- Datum: x from the port's centre, y down from the jack's roof, z forward from its rear.
- This part holds the eight 0.45 mm contact wires of one RJ45 port by their upright tails and closes the housing behind them.
- Tails at z 3.95: x -3.175, -0.635, 1.905, 4.445. At z 1.41: x -4.445, -1.905, 0.635, 3.175.
- The wires turn forward at y 3.5 (front row) and 3.9 (rear row). They flex, so leave them free down to y 8.5 and 6.5.
- Housing bay, open to the rear: 13.1 wide, roof y 1.0, floor y 11.9. The floor is missing behind z 3.5; fill it no lower than y 12.7.
- Side channels at y 4.8–7.4 each have a square catch: edge at x ±6.05, front face z 11.0, free space beyond to z 12.7, where the plug's nose stops. Ledges at y 3.9–4.8 and 7.4–8.3, from x ±5.4 outward, border the channels; they start at z 4.8 and stop the part there.
- Grounded metal stands at z 0.2; 1,000 V test.
- Plugging pushes the wires rearward, 12 N together.
- Wave soldering below; V-0; 2 million a year.

Eight parallel tails suggest one plain mould that opens along them, so the holes need no slides. The material is PBT with 30% glass, V-0.

Each hole is 0.56 square, with a funnel and four small crush ribs that leave 0.41. They grip the 0.45 wire without needing an exact bore. The block steps down in terraces: the rear row leaves it at y 7.0 and the front row at y 9.0, so both have free legs to flex. A screen about 0.7 thick rises behind the wires to y 1.5 and keeps plastic between them and the grounded metal.

Two arms run forward in the side channels and snap behind the catches with 0.1 of play. Each is 0.8 thick and bends 0.33 over 6.5 mm, a strain of 0.9%.

The block is 12.9 wide in the 13.1 bay, and two crush ribs a side centre it. A foot fills the gap in the housing's floor, with 0.9 openings for the rear tails.

The model, in CadQuery:

```python
"""Contact carrier. Holds the eight contacts of a port by their tails."""

import math

import cadquery as cq

DRAFT = 0.5
PEG_Z = 10.3
TAIL_STEP = 1.27
TAIL_HOLE = 0.9
FRONT_ROW, REAR_ROW = PEG_Z - 6.35, PEG_Z - 8.89
POSITIONS = [(i - 4.5) * TAIL_STEP for i in range(10)]  # the outer two stay empty
FINGER_Y = 6.1
REAR = 0.3
BAY_W = 13.1
CHANNEL_Y = (FINGER_Y - 1.3, FINGER_Y + 1.3)
HOOK_Z = 11.0
STEP_Y = 12.7
SEAM_Z = FRONT_ROW - TAIL_HOLE / 2
PLAY = 0.1
FOOT_X, FOOT_Y = BAY_W / 2 - PLAY, 11.75
BLOCK_Z, TERRACE_Z, GRIP_Y = 4.8, 2.6, (7.0, 9.0)  # where the rear and the front row leave the block
HOLE_W, MOUTH_W, MOUTH_L, MOUTH_TAPER = 0.56, 0.6, 0.4, 15  # the holes in which the wires are pressed
GRIP_W, GRIP_R = 0.41, 0.08  # the gap between a hole's crush ribs, and their radius
SCREEN_X, SCREEN_Y, SCREEN_Z = 5.6, 1.5, 1.1
ARM_X, ARM_Y, ARM_Z, ARM_R = (5.2, 6.0), (CHANNEL_Y[0] + PLAY, CHANNEL_Y[1] - PLAY), 12.3, 0.3
CLAW_X, CLAW_Z, CLAW_LAND = 6.38, HOOK_Z + PLAY, 0.2
CRUSH_X, CRUSH_R, CRUSH_Z = 6.56, 0.4, (1.5, 3.3)


def across(y):
    """The workplane at y on which points are (x, z); it faces the roof."""
    return cq.Workplane("XZ", origin=(0, y, 0))


def inward(y):
    """The workplane at y on which points are (z, x); it faces away from the roof."""
    return cq.Workplane("ZX", origin=(0, y, 0))


def lean(length):
    """How far a drafted face leans over a length."""
    return length * math.tan(math.radians(DRAFT))


# block with a shoulder for each arm, and a screen between the wires and the shield's rear flap
side = [
    (FOOT_X, FOOT_Y),
    (FOOT_X - lean(FOOT_Y - ARM_Y[0]), ARM_Y[0]),
    (SCREEN_X - lean(FOOT_Y - ARM_Y[0]), ARM_Y[0]),
    (SCREEN_X - lean(FOOT_Y - SCREEN_Y), SCREEN_Y),
]
profile = (
    cq.Workplane("YZ")
    .polyline([
        (FOOT_Y, REAR),
        (FOOT_Y, BLOCK_Z - lean(FOOT_Y - ARM_Y[0])),
        (SCREEN_Y, BLOCK_Z + lean(ARM_Y[0] - SCREEN_Y)),
        (SCREEN_Y, REAR + lean(FOOT_Y - SCREEN_Y)),
    ])
    .close()
    .extrude(BAY_W, both=True)
)
carrier = (
    cq.Workplane("XY")
    .polyline(side + [(-x, y) for x, y in reversed(side)])
    .close()
    .extrude(ARM_Z)
    .intersect(profile)
)

# it steps down in terraces; the front row has the shorter run and so the longer free leg
for x, y, z in (FOOT_X, ARM_Y[0], SCREEN_Z), (ARM_X[0], GRIP_Y[0], SCREEN_Z), (ARM_X[0], GRIP_Y[1], TERRACE_Z):
    low = z - lean(y)
    terrace = (
        inward(0)
        .moveTo((low + ARM_Z) / 2, 0)
        .rect(ARM_Z - low, 2 * (x + lean(y)))
        .extrude(y, taper=DRAFT)
    )
    carrier = carrier.cut(terrace)

# crush ribs centre it in the bay; the foot closes the housing's floor
crush_ribs = (
    across(FOOT_Y)
    .pushPoints([(s * (CRUSH_X - CRUSH_R), z) for s in (-1, 1) for z in CRUSH_Z])
    .circle(CRUSH_R)
    .extrude(FOOT_Y - GRIP_Y[1])
)
foot_top = SEAM_Z - PLAY
foot = (
    across(STEP_Y)
    .moveTo(0, (REAR + foot_top) / 2)
    .rect(2 * FOOT_X, foot_top - REAR)
    .pushPoints([(x, REAR_ROW) for x in POSITIONS[1::2]])
    .rect(TAIL_HOLE, TAIL_HOLE)
    .extrude(STEP_Y - FOOT_Y)
)
carrier = carrier.union(crush_ribs).union(foot)

# arms with claws
root = BLOCK_Z - PLAY
arm = (
    across(ARM_Y[1])
    .moveTo(ARM_X[0], FRONT_ROW)
    .lineTo(CLAW_X, FRONT_ROW)
    .lineTo(CLAW_X, root)
    .lineTo(ARM_X[1] + ARM_R, root)
    .tangentArcPoint((ARM_X[1], root + ARM_R), relative=False)
    .lineTo(ARM_X[1], CLAW_Z)
    .lineTo(CLAW_X, CLAW_Z)
    .lineTo(CLAW_X, CLAW_Z + CLAW_LAND)
    .lineTo(ARM_X[1] - CLAW_LAND, ARM_Z)
    .lineTo(ARM_X[0], ARM_Z)
    .close()
    .extrude(ARM_Y[1] - ARM_Y[0])
    .faces(">Z")
    .edges("|X")
    .chamfer(ARM_R)
)
carrier = carrier.union(arm).union(arm.mirror("YZ"))

# a square hole with a funnel for each wire, which it grips between four crush ribs
rib = GRIP_W / 2 + GRIP_R
for y, z, places in (GRIP_Y[0], REAR_ROW, POSITIONS[1:-1:2]), (GRIP_Y[1], FRONT_ROW, POSITIONS[2::2]):
    holes = [(z, x) for x in places]
    ribs = [(h + dz, x + dx) for h, x in holes for dz, dx in ((rib, 0), (0, rib), (-rib, 0), (0, -rib))]
    grips = inward(y).pushPoints(ribs).circle(GRIP_R).extrude(FOOT_Y - y)
    bores = inward(y).pushPoints(holes).rect(HOLE_W, HOLE_W).extrude(FOOT_Y - y).cut(grips)
    mouths = inward(y).pushPoints(holes).rect(MOUTH_W, MOUTH_W).extrude(MOUTH_L, taper=MOUTH_TAPER)
    carrier = carrier.cut(bores).cut(mouths)

result = carrier
```
